A robot's upper body stands on a steel column that slides in a socket tube, so that its height can be set at installation. This part closes the column's foot and guides it in the tube. Datum: the column's axis, with z = 0 at its foot and z upward.

- Column: 60 mm outside, 50 mm bore.
- Socket tube: 64 mm bore; it runs on at least 300 mm below the foot.
- Two M4 set screws stand in the column's wall at z = 10, on opposite sides. Their tips end 19.8 mm from the axis.
- Side load at the foot: up to 530 N, when the arms brake with the column at its highest.
- It slides only when the height is changed, and must not score the tube or jam.
- Indoors, dry; 5 a year.

The part has to slide on steel without lubricant and carry 530 N, so I turn it from acetal bar in one piece.

The upper end is a plug, 49.6 mm in diameter and 20 mm long, which enters the 50 mm bore. Below it a 63.6 mm flange, 12 mm thick, runs in the 64 mm tube. Both have 0.4 mm of play on the diameter, enough to slide freely. The column's end seats on the step between them, which brings the glide's holes level with the screws.

The flange's straight land is 11 mm high. The side load presses on it with 530 / (11 × 63.6) = 0.8 MPa, which is light for acetal. Chamfers at both ends lead the plug into the column and the flange into the tube.

Two 4.5 mm holes, 5 mm deep, take the tips of the set screws at z = 10. The screws meet the floors of the holes and lock the glide against pulling out and turning.

The part in CadQuery (millimetres):

```python
"""Column glide. Plugs the column's foot and guides it in the socket tube"""

import cadquery as cq

SOCKET_D = 70
SOCKET_WALL = 3
COLUMN_D = 60
COLUMN_WALL = 5
GLIDE_SCREW_Z, GLIDE_SCREW_DEPTH = 10, 5  # above the column's foot
CLEARANCE = {2: 2.4, 2.5: 2.9, 3: 3.4, 4: 4.5, 5: 5.5, 6: 6.6, 8: 9}


def turned(*profile):
    """Revolves a section of (diameter, z) about Z."""
    return cq.Workplane("XZ").polyline([(d / 2, z) for d, z in profile]).close().revolve(360, (0, 0), (0, 1))


GLIDE_D, GLIDE_PLUG = SOCKET_D - 2 * SOCKET_WALL - 0.4, COLUMN_D - 2 * COLUMN_WALL - 0.4
GLIDE_OUTSIDE = [(GLIDE_PLUG - 2, 20), (GLIDE_PLUG, 18), (GLIDE_PLUG, 0), (GLIDE_D, 0), (GLIDE_D, -11), (GLIDE_D - 2, -12)]

glide = turned((0, GLIDE_OUTSIDE[0][1]), *GLIDE_OUTSIDE, (0, GLIDE_OUTSIDE[-1][1]))
for way in (1, -1):
    glide = glide.cut(
        cq.Workplane("YZ", origin=(way * GLIDE_PLUG / 2, 0, GLIDE_SCREW_Z))
        .circle(CLEARANCE[4] / 2)
        .extrude(-way * GLIDE_SCREW_DEPTH)
    )  # two set screws seat in here

result = glide
```
